Behind a toy robot's dark visor, one piece must hold the visor in place, carry the eye board and keep the light of the two eyes apart. All sizes in mm from the head's centre, y rearward, z up.

- Head shell: four bosses with faces at y −16, at (x, z) = (±27, 45) and (±47, −33), for 2.6 screws.
- Visor: outline ±64 wide, z −25.8 to 38.5, with a 2.5 flange round it. Its back follows an oval with half axes 71.8 and 51.8. A child may press it with 50 N.
- Eye board: 98 × 40, centred at z 7, front face y −10.4; 2.3 screws at ±44.5 and ±15.5 from its centre.
- Eyes: 33.6 film discs at y −27, centred at (±27, 7), lit 29 across.
- Infrared receiver: 5 × 7, centred at (0, 8), front y −30.8, legs down to z 2.5. Nothing may shade it.
- 60,000 a year.

Black ABS blocks stray light without paint, and injection moulding makes wall, tubes and bosses in one shot, drawn fore and aft.

A wall follows the visor's outline and ends 0.05 behind its flange, so it backs the visor all round. It is 2.1 thick at the root and thins forward with its draft. Pressing the middle with 50 N pulls each of the four screws with only 12.5 N. They pass through 1.6 thick lugs.

Each eye has a round tube, 11 long, whose front rim takes the film disc. They keep one eye's light out of the other. If they opened at the back plate, at y −14.4, light from the LEDs on the board would stray through the gap of 4 into the other tube and the chute. So each tube has a collar behind the plate, 3.8 long, 1.3 thick and 29.3 inside at its rear, which leaves that light only 0.2 at the board; the board must be free of parts under it. The receiver's face stands 3.5 ahead of the films and still catches some of their light from the side, most of which its infrared filter stops.

Between them stands a chute, 6.6 × 10.2 inside at its rear, that steadies the receiver on its long legs. It ends at y −29, which is 2 ahead of the tubes and behind the receiver's face, so the view to the sides stays open. Four bosses, 4 high, carry the board.

The part in CadQuery (millimetres):

```python
"""LED frame. A black light box, whose wall keeps the visor in its opening. The infrared receiver looks out of a chute between the eyes."""

import math
from itertools import accumulate
import cadquery as cq

SKIN = 1.6  # the back plate, its lugs and the chute's walls
RIB = 1.3
DRAFT = 0.6
FAR = 70  # the visor's outline is drawn forward to y -70, and the oval then ends it
BOSS = 5.4
CLEAR = 2.9
SMALL_BOSS = 4.8
SMALL_PILOT = 1.85
HEAD = (75.5, 55.5, 64.5, 62, 2.4, 2.5)
VISOR = [(0, 38.5), (21, 38), (40, 36.3), (50, 33), (57.5, 26.5), (62, 17), (64, 3), (63.5, -9), (60, -18.5), (53, -24), (42, -25.7), (21, -25.8), (0, -25.8)]  # half of the opening, x and z
VISOR_BACK = 3.7
VISOR_FLANGE = 2.5
FRAME_SCREWS = [(s * x, z) for s in (1, -1) for x, z in ((27, 45), (47, -33))]
FRAME_Y, EYE_X, EYE_Z, EYE_D, EYE_Y = -16, 27, 7, 30, -27  # the light box behind the visor
CHUTE, CHUTE_Y = (6.6, 10.2), -29  # it steadies the receiver, whose lens stands ahead of it and of the eyes
EYE_BOARD_GAP = 4
EYE_COLLAR = EYE_BOARD_GAP - 0.2  # it carries each eye's tube back almost to the board, so that only a gap of 0.2 lets light stray between them
EYE_BOARD_SCREWS = [(s * 44.5, t * 15.5) for s in (1, -1) for t in (1, -1)]
SIDES = (1, -1)  # left, right
AHEAD = cq.Vector(0, -1, 0)
BEHIND = cq.Vector(0, 1, 0)


def lean(length, draft=DRAFT):
    return length * math.tan(math.radians(draft))


def pillar(at, way, length, d, draft=DRAFT):
    """A boss or a hole, d across at its start and widening by its draft."""
    return cq.Solid.makeCone(d / 2, d / 2 + lean(length, draft), length, cq.Vector(at), way)


def web(at, way, length, wide, high, draft=DRAFT):
    """A rib or a slot, wide (along x) by high at its start and growing by its draft."""
    more = lean(length, draft)
    place = cq.Plane(origin=at, xDir=(1, 0, 0), normal=cq.Vector(1, 0, 0).cross(way))
    wedge = cq.Solid.makeWedge(wide, length, high, -more, -more, wide + more, high + more)
    return wedge.translate(cq.Vector(-wide / 2, 0, -high / 2)).moved(place.location)


def across(y):
    """A workplane at y that has x and z as its axes; it extrudes toward the front."""
    return cq.Workplane("XZ", origin=(0, y, 0))


def quarter(half, high, full, steps=10, last=88):
    """Points on a superellipse, from its widest line to just short of its pole."""
    turns = [math.radians(last * k / steps) for k in range(steps + 1)]
    reach = [(math.cos(t) ** full + math.sin(t) ** full) ** (-1 / full) for t in turns]
    return [(half * r * math.cos(t), high * r * math.sin(t)) for r, t in zip(reach, turns)]


def oval_line(size, grow):
    half, _, up, down, full_up, full_down = size
    return [(r, -z) for r, z in quarter(half + grow, down + grow, full_down)[:0:-1]] + quarter(half + grow, up + grow, full_up)


def loop(points, step, spacing=None):
    """A closed smooth line that starts on the plane of symmetry, along +x."""
    edge = cq.Edge.makeSpline(
        [*points, points[0]],
        tangents=[cq.Vector(step, 0, 0)] * 2,
        parameters=spacing or list(range(len(points) + 1)),
        scale=False,
    )
    return cq.Wire.assembleEdges([edge])


def stacked(line, ratio, count=20):
    """A loft through level ellipses, one at each (half width, z) of a line; ratio is their depth over their width."""
    turns = [2 * math.pi * k / count for k in range(count)]
    return cq.Solid.makeLoft([loop([cq.Vector(r * math.sin(t), ratio * r * math.cos(t), z) for t in turns], 2 * math.pi * r / count) for r, z in line])


def oval(size, grow=0):
    """The smooth body of the head, made larger all round by grow."""
    return stacked(oval_line(size, grow), (size[1] + grow) / (size[0] + grow))


def pilot(at, way, deep, d):
    """The hole for a thread-forming screw, with its lead-in."""
    return [pillar(at, way, deep, d, -DRAFT), pillar(cq.Vector(at) - way * 0.2, way, 0.7, d + 0.9, -40)]


def visor_points(grow):
    ring = [cq.Vector(x, z) for x, z in VISOR + [(-x, z) for x, z in VISOR[-2:0:-1]]]
    ways = [((p - ring[k - 1]).normalized() + (ring[(k + 1) % len(ring)] - p).normalized()).normalized() for k, p in enumerate(ring)]
    return [(p.x - way.y * grow, p.y + way.x * grow) for p, way in zip(ring, ways)]


def visor_prism(grow, y0, y1=-FAR, draft=0):
    """The visor's outline drawn forward from y0, widening by its draft."""
    ends = [(grow, y0), (grow + lean(y0 - y1, draft), y1)]
    ring = visor_points(0)
    spacing = [0, *accumulate(math.dist(a, b) for a, b in zip(ring, ring[1:] + ring[:1]))]
    return cq.Solid.makeLoft([loop([cq.Vector(x, y, z) for x, z in visor_points(g)], 1, spacing) for g, y in ends], True)


back = FRAME_Y + SKIN
board_bosses = [(x, back + EYE_BOARD_GAP, z + EYE_Z) for x, z in EYE_BOARD_SCREWS]

frame = (
    cq.Workplane(obj=visor_prism(VISOR_FLANGE - 0.3, back, draft=-DRAFT))
    .cut(cq.Workplane(obj=visor_prism(VISOR_FLANGE - 0.3 - 2.1, FRAME_Y, draft=DRAFT)))
    .intersect(cq.Workplane(obj=oval(HEAD, -VISOR_BACK - 0.05)))
)
lugs = (
    across(back)
    .pushPoints([(x, z - math.copysign(3, z)) for x, z in FRAME_SCREWS])
    .slot2D(6 + BOSS + 2, BOSS + 2, 90)
    .extrude(SKIN)
)
frame = frame.union(lugs)

for s in SIDES:
    frame = (
        frame
        .union(cq.Workplane(obj=pillar((s * EYE_X, EYE_Y, EYE_Z), BEHIND, FRAME_Y - EYE_Y, EYE_D + 2 * RIB, 1)))
        .union(cq.Workplane(obj=pillar((s * EYE_X, back + EYE_COLLAR, EYE_Z), AHEAD, EYE_COLLAR, EYE_D - 0.7 + 2 * RIB, 1)))
        .cut(cq.Workplane(obj=pillar((s * EYE_X, back + EYE_COLLAR, EYE_Z), AHEAD, back + EYE_COLLAR - EYE_Y, EYE_D - 0.7, 1)))
    )

frame = (
    frame
    .union(cq.Workplane(obj=web((0, CHUTE_Y, EYE_Z), BEHIND, FRAME_Y - CHUTE_Y, CHUTE[0] + 2 * SKIN, CHUTE[1] + 2 * SKIN)))
    .cut(cq.Workplane(obj=web((0, back, EYE_Z), AHEAD, back - CHUTE_Y + 1, *CHUTE)))
)

for at in board_bosses:
    frame = frame.union(cq.Workplane(obj=pillar(at, AHEAD, EYE_BOARD_GAP, SMALL_BOSS)))
    for hole in pilot(at, AHEAD, EYE_BOARD_GAP + SKIN, SMALL_PILOT):
        frame = frame.cut(cq.Workplane(obj=hole))

frame = frame.cut(across(back).pushPoints(FRAME_SCREWS).circle(CLEAR / 2).extrude(SKIN))

result = frame
```
